- Anti-tip roller behind the castor of an indoor robot. It normally hangs free, and lands when someone pushes the robot back or sideways.
- It turns on a shoulder screw of 8 mm diameter with a 40 mm shoulder, between a flat bracket and the screw's 13 mm head.
- The screw's axis is level, 28 mm above the floor. In normal driving the roller must clear the floor by 6 to 10 mm.
- There are two, but in a slanting push one may carry most of the robot's 471 N.
- The robot may be turning as it lands, and so meets sills of 10 mm at a slant.
- No one will oil it. Floors are dry.
- 200 a year.

A roller that nobody oils should be its own bearing, so I turn it from acetal rod and leave out any bush. Even with all 471 N on one, the pressure on the 8 mm shoulder is only 471 / (8 × 39.4) = 1.5 MPa.

The bore is 8.2 mm and the length 39.4, which leaves 0.6 mm of end play between bracket and screw head. A diameter of 40 puts the tread 8 mm above the floor, in the middle of the permitted range.

A plain cylinder would meet a slanting sill with a square end face. I therefore keep only a narrow tread in the middle, about 11 mm wide after its edges are rounded to 6 mm. From there cones of about 43 degrees run down to ends of 18 mm, so the roller climbs what it meets from the side. The 18 mm ends also cover the 13 mm screw head.

The shape is the same from both ends, so it can't be fitted the wrong way round.

CAD program (FreeCAD, mm):

```python
"""Tail roller."""

import FreeCAD as App
import Part
from FreeCAD import Vector

TAIL_D = 40
TAIL_TREAD = 16
TAIL_END = 18
SHOULDER_D = 8
SHORT_SHOULDER = 40


def turned(points):
    """The half section (radius, z) of a turned piece."""
    corners = [Vector(r, 0, z) for r, z in points]
    return Part.Face(Part.makePolygon(corners + corners[:1]))


TAIL_L, RUNNING_BORE = SHORT_SHOULDER - 0.6, SHOULDER_D + 0.2


def tail_roller_end():
    """From an end face to the tread. The cone rides over what it meets in a turn."""
    return [(TAIL_END / 2, TAIL_L / 2), (TAIL_D / 2, TAIL_TREAD / 2)]


half = [(RUNNING_BORE / 2, TAIL_L / 2), *tail_roller_end()]
section = turned(half + [(r, -z) for r, z in half[::-1]])
roller = section.revolve(Vector(0, 0, 0), Vector(0, 0, 1), 360)

# The two round edges of the tread
tread_edges = [
    e for e in roller.Edges
    if isinstance(e.Curve, Part.Circle) and abs(e.Curve.Radius - TAIL_D / 2) < 1e-4
]
result = roller.makeFillet(6, tread_edges)
Part.show(result)
```
